Three gas manifolds sit in a sheet steel box on a moving gantry, and the box lacks its floor. Its shell is a U of 1.5 mm sheet, 580 mm wide outside and 220 deep, with an inside bend radius of 1.5 mm where front and sides meet. Underneath are two steel seats with M6 threads, 245 mm to either side of the middle, at 50 and 185 mm from the box's front. The full box weighs about 15 kg and is screwed down from inside with the lid off. Yearly number: 40.

The floor closes the shell and carries the box onto its seats. At 15 kg the four screws carry under 40 N each at rest, so the same 1.5 mm DC01 sheet as the shell is enough, and welds to it without burning through.

It is cut flat, 577 mm wide to fit between the side walls, and runs from the inside of the front to the shell's rear edge, 218.5 mm. Its two front corners are rounded by 1.5 mm to follow the shell's bends; left sharp, they would hold it off the front wall.

Four holes of 10 mm pass the M6 screws with 2 mm all round. Seats welded 490 mm apart can stand 1 to 2 mm out, and holes of 6.6 mm would leave only 0.3 mm all round, so that screws would miss their threads. An M6 head is hardly wider than the hole, so an 18 mm washer goes under each. Flanges would add four bends and gain nothing, as the shell already stiffens three edges. The laser makes outline and holes in one cut.

The part in FreeCAD (millimetres):

```python
"""Gas box floor, drawn on edge: x = 0 is the box's middle, y points up, and z runs back from the outside of the box's front."""

import FreeCAD as App
import Part
from FreeCAD import Vector

SHEET = 1.5
GAS_W = 580
GAS_D = 220
GAS_POSTS = (-245, 245)
GAS_SCREW_Z = (50, 185)
BACK = Vector(0, 1, 0)
GAS_SCREW_HOLE = 10  # for M6, with room for seats welded up to 2 out of place; an 18 mm washer lies under each head
EDGE_BREAK = 0.3  # on sheet that is too large to tumble, dressed by hand before it is coated


def break_edges(sheet, t, size):
    """Chamfers the cut edges on both sides of a sheet, but for round holes; size 0 leaves it as cut."""
    if not size:
        return sheet
    edges = [e for e in sheet.Edges
             if not e.isClosed() and abs(abs(e.CenterOfMass.y) - t / 2) < 0.01]
    return sheet.makeChamfer(size, edges)


GAS_SCREWS = [(x, z) for x in GAS_POSTS for z in GAS_SCREW_Z]
edge = EDGE_BREAK
width = GAS_W
depth = GAS_D
holes = GAS_SCREWS

end = Part.makeBox(width - 2 * SHEET, SHEET, depth - SHEET,
                   Vector(SHEET - width / 2, -SHEET / 2, SHEET))
corners = [e for e in end.Edges
           if abs(e.CenterOfMass.y) < 0.01 and abs(e.CenterOfMass.z - SHEET) < 0.01]
end = end.makeFillet(SHEET, corners)
end = break_edges(end, SHEET, edge)
for x, z in holes:
    end = end.cut(Part.makeCylinder(GAS_SCREW_HOLE / 2, SHEET + 2, Vector(x, -SHEET / 2 - 1, z), BACK))

result = end
Part.show(result)
```
